A long coil spring round a 10 mm rod keeps the nozzle frame of a screwdriving head pressed down. Its lower end needs a support on the frame.

- Datum: frame's top face. A 14 mm bronze bush (14.05 outside for its press fit, 10.1 bore, 14 long) sits flush in it round the rod. The frame's bore has a 0.5 mm chamfer, so the flat face starts 15 mm across. The spring's load must not rest on the bush alone.
- Upper end of the spring: a washer 328 mm above the datum when the head is up.
- Spring: 14.5 mm outside, 1.4 mm wire, free length 355 mm, 0.32 N/mm.
- Wanted force with the head up: about 15 N. The spring then closes another 70 mm.
- The rod slides through the support on every cycle and must not rub.
- 200 a year.

The spring is too short for its place. For 15 N it must be closed by 15/0.32 = 47 mm, to 308 mm, but the gap is 328. A sleeve 20 mm high makes up the difference, and the spring can stay as it is.

At 18 mm outside, the sleeve reaches past the 14 mm bush and well on to the frame. At 16 its flat end would stop at 15.4 and the frame's face starts at 15, so they would meet on a ring only 0.2 wide, and a plain sleeve's side play of 0.2 could use that up on one side. The spring's coils, 11.7 to 14.5 across, lie wholly on its flat end. The 10.3 bore clears the rod by 0.15 a side only while the sleeve is centred, and a plain sleeve has nothing to centre it: it could drift against the rod and rub.

So the sleeve has a counterbore 14.15 across and 3.5 deep in its lower end that drops over the bush. The bush's designer is asked to make the bush 17 long instead of 14, so that it stands 3 above the frame. The counterbore is 0.5 deeper than that, so the frame takes the whole load, on a ring from 15 to 17.4. The play is 0.05 a side on the bush and 0.05 between bush and rod, so the sleeve stays at least 0.05 clear of the rod. Over a flush bush nothing would centre it and it could still rub, so it must not be fitted before the bush is changed.

At full travel the force is (47 + 70) × 0.32 = 37 N, which is trivial for steel. C45, turned and chromed, resists the wear of the spring's end. The edges have 0.3 mm chamfers, small enough to keep the spring's seat wide.

CAD program (FreeCAD, mm):

```python
"""Spring seat."""

import FreeCAD as App
import Part
from FreeCAD import Vector

LEAD_IN = 0.5
SEAT_D, SEAT_H, SEAT_BORE = 18, 20, 10.3
BUSH_ROOM_D, BUSH_ROOM_L = 14.15, 3.5  # drops over the frame's bush, which must stand 3 high to centre the sleeve


def stepped(steps, edge=LEAD_IN):
    """The side (radius, height) of a shaft of rising steps (diameter, from, to), its outer corners chamfered."""
    radii, side = [0, *(d / 2 for d, _, _ in steps), 0], []
    for k, (d, low, high) in enumerate(steps, 1):
        r = d / 2
        side += [(r - edge, low), (r, low + edge)] if r - radii[k - 1] > edge + 0.1 else [(r, low)]
        side += [(r, high - edge), (r - edge, high)] if r - radii[k + 1] > edge + 0.1 else [(r, high)]
    return side


def bored(steps, edge=LEAD_IN):
    """The side of a through bore of rising steps, with a lead-in at both mouths."""
    side = [(d / 2, z) for d, low, high in steps for z in (low, high)]
    (r0, z0), (r1, z1) = side[0], side[-1]
    return [(r0 + edge, z0), (r0, z0 + edge), *side[1:-1], (r1, z1 - edge), (r1 + edge, z1)]


def turned(outside, inside=None):
    """Revolves a side about Z, solid or round a bore."""
    inside = inside or [(0, outside[0][1]), (0, outside[-1][1])]
    points = [Vector(r, 0, z) for r, z in [*outside, *inside[::-1]]]
    section = Part.Face(Part.makePolygon(points + points[:1]))
    return section.revolve(Vector(0, 0, 0), Vector(0, 0, 1), 360)


SEAT_SIDE = stepped([(SEAT_D, 0, SEAT_H)], 0.3)
SEAT_INSIDE = bored([(BUSH_ROOM_D, 0, BUSH_ROOM_L), (SEAT_BORE, BUSH_ROOM_L, SEAT_H)], 0.3)

sleeve = turned(SEAT_SIDE, SEAT_INSIDE)

result = sleeve
Part.show(result)
```
